Hip and knee joints of a walking exoskeleton turn in bearings that a tool presses home through a round opening in the housing. After assembly, the opening on the wearer's side needs closing against dust and fluff.

- The opening is 32 mm across. The bearing's turning inner ring and the shaft's end lie 2.5 mm below the housing's outer face, and must not be touched.
- At the hip, a 12 mm thick pad surrounds the opening with a 36 mm hole. The closure has to sit inside that hole, below the pad's face.
- It carries no load, but clothes and hands brush over it.
- Four per machine, 320 a year.

With no load to carry, the plug only has to fit, stay in and feel smooth. Turning it from 6061 bar gives a clean edge without a mould.

A spigot of 31.92 mm drops into the 32 mm opening with 0.08 mm of play, which leaves a film for adhesive. It goes 2.2 mm deep, so 0.3 mm remains to the turning ring and shaft.

The head is 34.9 mm across. It overlaps the opening's edge by nearly 1.5 mm all round, which sets the depth and hides the joint, and it still fits the pad's 36 mm hole. It stands only 1.5 mm proud, far below the pad's face, with a 1 mm chamfer so that cloth slides over it.

CAD program (build123d, mm):

```python
"""Pivot plug."""

import math
from build123d import *

LIP_D = 32


def corner(before, point, after, radius):
    """Start, middle and end of the arc that rounds a corner."""
    a, b = (before - point).normalized(), (after - point).normalized()
    half = math.acos(a.dot(b)) / 2
    reach = radius / math.tan(half)
    return point + a * reach, point + (a + b).normalized() * (radius / math.sin(half) - radius), point + b * reach


def outline(points):
    """A face from corners (x, y) or (x, y, radius)."""
    spots = [Vector(*p[:2]) for p in points]
    arcs = [corner(spots[k - 1], s, spots[(k + 1) % len(spots)], p[2]) if p[2:] and p[2] else (s,) for k, (s, p) in enumerate(zip(spots, points))]
    edges = []
    for arc, following in zip(arcs, arcs[1:] + arcs[:1]):
        if len(arc) == 3:
            edges.append(Edge.make_three_point_arc(*arc))
        if (arc[-1] - following[0]).length > 1e-6:
            edges.append(Edge.make_line(arc[-1], following[0]))
    face = Face(Wire(edges))
    return face if face.normal_at().Z > 0 else -face


def make_round(profile):
    with BuildPart() as part:
        with BuildSketch(Plane.XZ):
            add(outline(profile))
        revolve(axis=Axis.Z)
    return part.part


r = LIP_D / 2 - 0.04

result = make_round([(0, 1.5), (r + 0.5, 1.5), (r + 1.5, 0.5), (r + 1.5, 0), (r, 0), (r, -1.9), (r - 0.3, -2.2), (0, -2.2)])
```
